This is the fixed rear wall of a blade guard; a hood slides over it from the front and comes off for blade changes. Coordinates are from the spindle axis, right and up, seen from the front.

It lies on a flat sheet guard and is held at four M8 places, 200 mm to each side at heights of 30 and 280 mm. A 70 mm hub turns through it. The blade can be 700 mm across, and its rear side is 36 mm in front of the sheet guard.

The hood is 2 mm sheet. Its outside runs through (-520, 72), (-195, 380), (180, 380) and (390, 160), and its lower edge is at -42 as far as 170 to the right, then rises to 5 at 390. Two M6 screws enter each sloping side at the quarter points, 22 mm in front of the sheet guard.

The hood weighs about 8 kg and shakes. Water and grit hit everything. Quantity: 150 a year.

The hood needs something to slide on and to screw into, so the wall gets lips where the hood has its top and its two slopes. It is one piece of 3 mm S235, laser-cut, with three edges folded forward to 36 mm. The other edges stay flat, which leaves the bottom open for the slab and the water. It is painted after folding, since bare S235 would rust here.

The lips follow the hood's inside to guide it on, with 1 mm of play. Paint on the two facing sides takes about 0.15 mm, and the folds of hood and wall can each be out by 0.3 mm: 0.75 mm in all, so with only 0.2 mm of play some hoods would jam or miss their screws. The screws pull the hood's slopes onto the lips, so that it does not rattle. The lips lie outside the largest blade: the top one is 374 mm from the axis, 24 mm clear of the rim.

Each sloping lip has two 8.7 mm holes for pressed-in M6 nuts. One person can then fit the screws from outside, without reaching in beside the blade. The hub's hole is 76 mm, 3 mm clear all round. Four 9 mm holes take the M8 bolts. At 3 mm the sheet is stiff enough to carry the shaking hood and thick enough to hold the nuts.

CAD program (build123d, mm):

```python
"""Hood back, lying on its rear face: from the spindle axis x is right and y is up, and z points forward from the sheet guard."""

from build123d import *

HOOD = [(-520, -42), (170, -42), (390, 5), (390, 160), (180, 380), (-195, 380), (-520, 72)]
HOOD_T = 2
HOOD_BACK_T = 3
HOOD_LIP = 36
HOOD_SCREW_IN = 22
HUB_HOLE = 76
HOOD_FIXINGS = [(x, z) for x in (-200, 200) for z in (30, 280)]
UP = (0, 0, 1)
DOWN = (0, 0, -1)
CLEAR = {3: 3.4, 4: 4.5, 5: 5.5, 6: 6.6, 8: 9, 10: 11, 12: 13.5, 16: 17.5, 20: 22}  # ISO 273, medium
HANGING = (Align.CENTER, Align.CENTER, Align.MAX)


def at(x=0, y=0, z=0, up=UP, along=None):
    """A place whose own z points along up, and whose own x along along."""
    return Location(Plane((x, y, z), x_dir=along, z_dir=up))


def holes(places, d, depth, mouth=0):
    """Holes into the faces that the places stand on. mouth: the diameter of a 90 degree countersink or lead-in."""
    with Locations(*places):
        Cylinder(d / 2, depth, align=HANGING, mode=Mode.SUBTRACT)
        if mouth:
            Cone(d / 2, mouth / 2, (mouth - d) / 2, align=HANGING, mode=Mode.SUBTRACT)


def plate(outline, t, corner=0, plane=Plane.XY, mode=Mode.ADD, taper=0):
    with BuildSketch(plane) as face:
        Polygon(*outline, align=None)
        if corner:
            fillet(face.vertices(), corner)
    extrude(face.sketch, amount=t, dir=plane.z_dir, taper=taper, mode=mode)


def rectangle(xs, ys):
    return [(xs[0], ys[0]), (xs[1], ys[0]), (xs[1], ys[1]), (xs[0], ys[1])]


def shifted(points, amounts, closed=True):
    """The corners of an outline whose edges have each moved to their left."""
    points = [Vector(*p) for p in points]
    ways = [(b - a).normalized() for a, b in zip(points, points[1:] + points[:closed])]
    lefts, out = [Vector(-w.Y, w.X) * s for w, s in zip(ways, amounts)], []
    for k, p in enumerate(points):
        i, j = ((k - 1) % len(ways), k) if closed else (max(k - 1, 0), min(k, len(ways) - 1))
        turn = ways[i].cross(ways[j]).Z
        out.append(p + lefts[i] + ways[i] * ((lefts[j] - lefts[i]).cross(ways[j]).Z / turn if abs(turn) > 1e-9 else 0))
    return [(p.X, p.Y) for p in out]


def flange(start, end, t, r, leg, angle=90):
    """Folds a leg up from the edge start to end of a sheet that lies on z = 0, to the edge's left. leg: (along the edge from its middle, away from the bend) corners."""
    a, b = Vector(*start, t), Vector(*end, t)
    root = Plane((a + b) / 2, x_dir=a - b, z_dir=UP)
    hinge = Axis(root.origin + Vector(0, 0, r), root.x_dir)
    with BuildSketch(Plane(root.origin - Vector(0, 0, t / 2), x_dir=root.x_dir, z_dir=root.y_dir)) as edge:
        Rectangle((a - b).length, t)
    revolve(edge.sketch, hinge, angle)
    plate(leg, t, plane=Plane(root.location * Pos(0, 0, r) * Rot(angle, 0, 0) * Pos(0, 0, -r - t)))


def tray(outline, depth, t, r, plain=()):
    """A sheet on z = 0 with its edges folded up square, but for the plain ones. outline: its outside, anticlockwise."""
    count = len(outline)
    floor = shifted(outline, [0 if k in plain else r + t for k in range(count)])
    inside = shifted(outline, [0 if k in plain else t for k in range(count)])
    plate(floor, t)
    for k in set(range(count)) - set(plain):
        a, b = Vector(*floor[k]), Vector(*floor[(k + 1) % count])
        way, half, reach = (a - b).normalized(), (a - b).length / 2, depth - r - t
        ends = [half if other % count in plain else abs((Vector(*inside[corner % count]) - (a + b) / 2).dot(way)) - 0.15 for other, corner in ((k - 1, k), (k + 1, k + 1))]
        flange(floor[k], floor[(k + 1) % count], t, r, rectangle((-ends[1], ends[0]), (0, reach)))


CLINCH = {4: (5.4, 7.9, 2), 5: (6.4, 8.7, 2), 6: (8.7, 11, 4)}  # self-clinching nuts: shank, body, height
HOOD_PLAY = 1  # paint and folding errors take up to 0.75 of it


def hood_screws(outline, edges, z):
    """Two screws on each of the hood's sloping sides."""
    places = []
    for k in edges:
        a, b = Vector(*outline[k], z), Vector(*outline[k + 1], z)
        places += [at(*(a + (b - a) * share), (b - a).cross(Vector(UP))) for share in (0.25, 0.75)]
    return places


HOOD_LIP_NUTS = [place * Pos(0, 0, -HOOD_T - HOOD_PLAY) for place in hood_screws(HOOD, (3, 5), HOOD_SCREW_IN)]

inset = HOOD_T + HOOD_PLAY
with BuildPart() as back:
    tray(shifted(HOOD, [0, 0, inset + 7, inset, inset, inset, inset + 7]), HOOD_LIP, HOOD_BACK_T, HOOD_BACK_T, plain=(0, 1, 2, 6))
    holes([at(up=DOWN)], HUB_HOLE, HOOD_BACK_T)
    holes([at(x, z, 0, DOWN) for x, z in HOOD_FIXINGS], CLEAR[8], HOOD_BACK_T)
    holes(HOOD_LIP_NUTS, CLINCH[6][0], HOOD_BACK_T)

result = back.part
```
